This piece joins a drone's arm tube to its folding hinge. Sizes run from the hinge pin's axis, outward along the arm and up square to it.

**Neighbours**
- Hinge block: cheeks 35.4 mm apart, 5 mm pin, upright stop face 12 mm inboard of the pin. Against it the arm must rise 7 degrees. The face has a window 34 mm wide, up to 29 mm high; solid metal follows up to 38 mm.
- Tube: 28 mm, axis 22 mm up, inner end 4 mm out, with an M3 cross bolt at 36 mm.
- Lock stud: 4 x 14 mm, pressed in upright 1 mm inboard, its top at 47 mm.
- Antenna foot: flat seat 40 mm up, M3 screws at 16.5 and 23.5 mm.
- Three leads pass from the body into the tube, through a rubber grommet pressed into the socket's back: 18.4 mm outside, 13 mm inside, 8 mm long.

**Load:** 50 N upward, 418 mm out.

**Need:** 72 a year, as light as is sensible.

The socket turns 50 N at 418 mm into a push on the stop face and a pull on the pin, about 620 N each. I mill it from 6061.

Its back leans by 7 degrees, so it lies flat on the upright face when the arm has its rise. The body is 35 mm wide and reaches over the window to the solid metal above. Two lugs, each 7 mm thick, stand close to the block's cheeks, so the pin is loaded near its supports. Its bearing pressure is 620 / (2 x 5 x 7) = 9 MPa.

The tube is bonded in a bore 28.1 mm wide and 48 mm deep; the cross bolt backs up the glue. Outside, the sleeve is 31 mm, a wall of 1.45 mm. A crest 12 mm wide rises from it to carry the antenna's screws. The leads pass through an 18 mm hole in the back. Slots 6.5 mm deep in both sides take out metal beside that hole.

The part in CadQuery (millimetres):

```python
"""Arm socket. Its back leans by the dihedral, and lies on the hinge block under thrust."""

import math
import cadquery as cq

DIHEDRAL = 7
PIN_D = 5
BLOCK_STOP = -12
TUBE_D = 28
TUBE_Z = 22
TUBE_START = 4
ARM_WAY_D = 18
SOCKET_W, SOCKET_D, SOCKET_TOP, SOCKET_END, LUG_R, LUG_GAP, LUG_ROOT = 35, 31, 40, 52, 7, 21, 6
RELIEF_X, RELIEF_Z, RELIEF_L, RELIEF_W, RELIEF_DEPTH = -2, 24, 28, 8, 6.5  # in each side of an arm socket
STUD_X, STUD_Z, STUD_SEAT, CROSS_BOLT_X = -1, 33, 3.97, 36
MAST_FOOT_SCREWS = [(16.5, 0), (23.5, 0)]
LEAD = 0.3


def sin(angle):
    return math.sin(math.radians(angle))


def cos(angle):
    return math.cos(math.radians(angle))


def polar(radius, angle):
    return radius * cos(angle), radius * sin(angle)


def tangent(point, centre, radius, side):
    """Where a line from point touches a circle."""
    dx, dy = point[0] - centre[0], point[1] - centre[1]
    x, y = polar(radius, math.degrees(math.atan2(dy, dx) + side * math.acos(radius / math.hypot(dx, dy))))
    return centre[0] + x, centre[1] + y


def seat(body, plane, d, depth=None, lead=LEAD):
    """A bore that fits, with a lead-in."""
    return body.copyWorkplane(plane).cskHole(d, d + 2 * lead, 90, depth)


heel, crown = [((BLOCK_STOP + z * sin(DIHEDRAL)) / cos(DIHEDRAL), z) for z in (8, SOCKET_TOP)]
pad = [(-6, SOCKET_TOP), (6, SOCKET_TOP)]

socket = (
    cq.Workplane("XZ")
    .moveTo(LUG_R, 0)
    .lineTo(LUG_R, SOCKET_TOP)
    .lineTo(*crown)
    .lineTo(*heel)
    .lineTo(*tangent(heel, (0, 0), LUG_R, 1))
    .threePointArc((0, -LUG_R), (LUG_R, 0))
    .close()
    .extrude(SOCKET_W / 2, both=True)
)
tube = (
    cq.Workplane("YZ", origin=(LUG_R, 0, 0))
    .moveTo(*pad[1])
    .lineTo(*pad[0])
    .lineTo(*tangent(pad[0], (0, TUBE_Z), SOCKET_D / 2, 1))
    .threePointArc((0, TUBE_Z - SOCKET_D / 2), tangent(pad[1], (0, TUBE_Z), SOCKET_D / 2, -1))
    .close()
    .extrude(SOCKET_END - LUG_R)
)
socket = socket.union(tube)

# two lugs, close to the block's cheeks
socket = socket.cut(
    cq.Workplane("XY")
    .box(LUG_R - BLOCK_STOP, LUG_GAP, LUG_ROOT + LUG_R, centered=(False, True, False))
    .translate((BLOCK_STOP, 0, -LUG_R))
)

for y in (SOCKET_W / 2, RELIEF_DEPTH - SOCKET_W / 2):
    socket = socket.cut(
        cq.Workplane("XZ", origin=(RELIEF_X, y, RELIEF_Z))
        .slot2D(RELIEF_L, RELIEF_W, 90)
        .extrude(RELIEF_DEPTH)
    )

tube_end = cq.Workplane("YZ", origin=(SOCKET_END, 0, TUBE_Z))
socket = seat(socket, tube_end, TUBE_D + 0.1, SOCKET_END - TUBE_START, 0.5)
socket = socket.copyWorkplane(tube_end).hole(ARM_WAY_D)
socket = seat(socket, cq.Workplane("XZ", origin=(0, -SOCKET_W / 2, 0)), PIN_D)
socket = socket.copyWorkplane(cq.Workplane("XZ", origin=(CROSS_BOLT_X, -SOCKET_W / 2, TUBE_Z))).hole(3.2)
socket = seat(socket, cq.Workplane("XY", origin=(STUD_X, 0, SOCKET_TOP)), STUD_SEAT, SOCKET_TOP - STUD_Z + 4)
socket = (
    socket.copyWorkplane(cq.Workplane("XY", origin=(0, 0, SOCKET_TOP)))
    .pushPoints(MAST_FOOT_SCREWS)
    .hole(3, 6)
)

result = socket
```
